The wheels of an indoor transport robot turn behind round openings in its plastic skirt. A cover is wanted that turns with the wheel and hides the opening.

- Three M4 threaded posts on the wheel end in one plane, on a circle of 40 mm radius about the axle. Take that plane as zero, outward positive.
- The opening's radius is 124 mm. The ring round it stands still, with its face at -3 mm; under load the cover's rim moves about 1 mm towards it.
- The axle is 145 mm above the floor and sinks by 1 mm under load. The floor has steps of 5 mm.
- Nothing may stand out past +10 mm, screws included, and people walk close by.
- The wheel turns at up to 100 rpm. The cover carries no load.
- 400 a year.

With the axle at 144 mm and a 5 mm step, a cover must have a radius of less than 139 mm. At 139 the rim would have only 5 mm above a flat floor and nothing above a step beside the wheel, so it would scrape there. The model has 137, which leaves 2 mm above the step and overlaps the opening by 13 mm.

A flat disc is enough, so it is routed from 6 mm ABS sheet and painted; 400 a year of so simple a shape don't need a mould. The flat back lies on the three posts and keeps the full 3 mm from the ring, of which the wheel's movement uses one.

The M4 screws are countersunk, so nothing stands out to catch clothing. Their heads go 2.2 mm deep and leave 3.8 mm of sheet beneath. The outer edge is rounded at 3 mm for the same reason.

The model, in CadQuery:

```python
"""Hub cap."""

import cadquery as cq

CAP_R = 137  # clears a 5 mm step by 2 mm with the axle at 144
CAP_T = 6
CAP_EDGE_R = 3
CAP_SCREW_R = 40
CLEAR = {3: 3.4, 4: 4.5, 5: 5.5, 6: 6.6, 8: 9, 10: 11, 12: 13.5}
SINK = {4: 8.96, 5: 11.2, 6: 13.44}

cap = (
    cq.Workplane("XY")
    .circle(CAP_R)
    .extrude(CAP_T)
    .faces(">Z")
    .edges()
    .fillet(CAP_EDGE_R)
    .faces(">Z")
    .workplane()
    .polarArray(CAP_SCREW_R, 0, 360, 3)
    .cskHole(CLEAR[4], SINK[4], 90)
)

result = cap
```
